Two sensors look out through windows in a sheet-metal front panel on a mobile robot. This part holds them from behind, flush with the panel.

Datum: x from the middle, y forward from the wheel axle, z from the ground, in mm.

- Panel: steel, outer face at y = 415, inner face at 413.5. Its lower flange has its top at z = 243.5 and reaches back to y = 393. A permanent joint to it is allowed.
- Data link: 50 x 48 window centred at (93, 306), 60 g, M3 threads at x = 73 and 113, z = 306; cable socket at (93, 288).
- Range sensor: 28 x 12 window centred at (0, 268), 10 g, M3 threads at x = ±9, z = 268; cable socket at (0, 268).
- Both are 17.5 deep, screwed from behind.
- A moving stop finger dips to z = 284 at x = ±8, y 397 to 405.
- A beam lies behind y = 390.
- 500 a year.

The sensors weigh 70 g together, so stiffness is easy and 1.5 mm DC01 will do. One laser-cut angle carries both, which fixes their places to each other.

The 15 mm foot stands on the panel's flange and is spot welded there, so no screws show in front. The upright's front face is at y = 397.5: the sensors' 17.5 mm depth then brings them flush with the panel.

Above a common 10 mm strip the upright splits into two tongues, each 4 mm wider than its window. The data link's rises to z = 314. The range sensor's stops at z = 276, leaving 8 mm below the stop finger's lowest point. Nothing stands between them.

Each tongue has two 3.4 mm screw holes and a 7 mm hole for the cable. The bracket is welded on before painting, so it shares the panel's white coat.

CAD program (CadQuery, mm):

```python
"""Front sensor bracket."""

import cadquery as cq

CLEAR = {3: 3.4, 4: 4.5, 5: 5.5, 6: 6.6, 8: 9, 10: 11}  # ISO 273 clearance holes
BOX_END = 415
BOX_Z = 242
SKIN = 1.5
LINK_WINDOW = (93, 306, 50, 48, 4)
RANGE_WINDOW = (0, 268, 28, 12, 1.5)
SENSOR_DEPTH = 17.5

SENSOR_Y = BOX_END - SENSOR_DEPTH


def sensor_holes(window):
    return [(window[0] + s * (window[2] / 2 - 5), window[1]) for s in (1, -1)]


def sensor_lead(window):
    return window[1] - window[3] / 2 + 6


windows = (LINK_WINDOW, RANGE_WINDOW)

low = BOX_Z + SKIN
left, right = min(w[0] - w[2] / 2 for w in windows) - 2, max(w[0] + w[2] / 2 for w in windows) + 2
bracket = (
    cq.Workplane("YZ")
    .workplane(offset=left)
    .moveTo(SENSOR_Y - SKIN, low + 10)
    .lineTo(SENSOR_Y - SKIN, low + 2 * SKIN)
    .tangentArcPoint((2 * SKIN, -2 * SKIN))
    .lineTo(BOX_END - 4, low)
    .lineTo(BOX_END - 4, low + SKIN)
    .lineTo(SENSOR_Y + SKIN, low + SKIN)
    .tangentArcPoint((-SKIN, SKIN))
    .lineTo(SENSOR_Y, low + 10)
    .close()
    .extrude(right - left)
)
for window in windows:
    x, z, w = window[:3]
    bottom, top = low + 10, z + 8
    plate = (
        cq.Workplane("XZ", origin=(0, SENSOR_Y, 0))
        .moveTo(x, (bottom + top) / 2)
        .rect(w + 4, top - bottom)
        .pushPoints(sensor_holes(window))
        .circle(CLEAR[3] / 2)
        .pushPoints([(x, sensor_lead(window))])
        .circle(7 / 2)
        .extrude(SKIN)
    )
    bracket = bracket.union(plate)

result = bracket
```
